The floor of a toy robot's box-shaped head. It holds the four walls, sits on the neck, and is what the shoulders push against to rock the head.

Datum: centre of the piece.
- Front and back walls: 3 thick, 45 wide, middle planes 12 ahead and behind. Side walls: 3 thick, middle planes 19 to each side. Each wall has one tab, 5 wide and 3 long, at mid-width.
- Neck: two 3 mm plies side by side, 6 together fore and aft, with tabs 5 wide and 3 long, at the centre.
- Shoulder caps rise under the piece on both sides, from 18.2 outward. It must offer them at least 3 mm of flat underside.
- The robot may be lifted by its head: 1.4 N on the neck joint.
- Children press it together by hand.
- Volume: 20,000 a year.

A plain plate of 45 x 30 does all of this, laser-cut from 3 mm plywood so that the tabs end flush.

The width comes from the shoulders and the front wall. At 22.5 to each side the plate covers the caps by 4.3 mm and matches the 45 mm wall. The depth leaves 1.4 mm of wood outside the front and back slots; at the sides 1.9 remains.

All four wall slots are 4.9 x 3.2. They are 0.1 short, so each tab is gripped across its width, which the laser holds well. They are 0.2 wide, because the sheet's thickness varies.

The neck's slot follows the same rule for two plies: 4.9 x 6.4. It takes both tabs at once and grips their edges. The press must hold 1.4 N when the robot hangs by its head, which I would try on first samples.

CAD program (build123d, mm):

```python
"""Head bottom."""

from build123d import *

PLY = 3  # sanded sheet, within 0.15
PLY_PLAY = 0.2  # a slot is this much wider than the sheet, whose thickness scatters
GRIP = 0.1  # a slot is this much shorter than its tab
HEAD_W = 45
HEAD_D = 30
HEAD_TAB = 5
FACE_INSET, SIDE_INSET = 1.5, 2
FACE_Y = HEAD_D / 2 - FACE_INSET
SIDE_X = HEAD_W / 2 - SIDE_INSET
NECK_PLIES = 2


def tab_slot(length, rotation=0):
    """Cuts the slot for a tab of that length into the open sketch, along x unless turned."""
    Rectangle(length - GRIP, PLY + PLY_PLAY, rotation=rotation, mode=Mode.SUBTRACT)


def head_lid():
    with BuildSketch(mode=Mode.PRIVATE) as lid:
        Rectangle(HEAD_W, HEAD_D)
        with GridLocations(0, 2 * FACE_Y - PLY, 1, 2):
            tab_slot(HEAD_TAB)
        with GridLocations(2 * SIDE_X - PLY, 0, 2, 1):
            tab_slot(HEAD_TAB, 90)
    return lid.sketch


with BuildPart() as bottom:
    with BuildSketch():
        add(head_lid())
        Rectangle(HEAD_TAB - GRIP, NECK_PLIES * (PLY + PLY_PLAY), mode=Mode.SUBTRACT)  # for the neck
    extrude(amount=PLY)

result = bottom.part
```
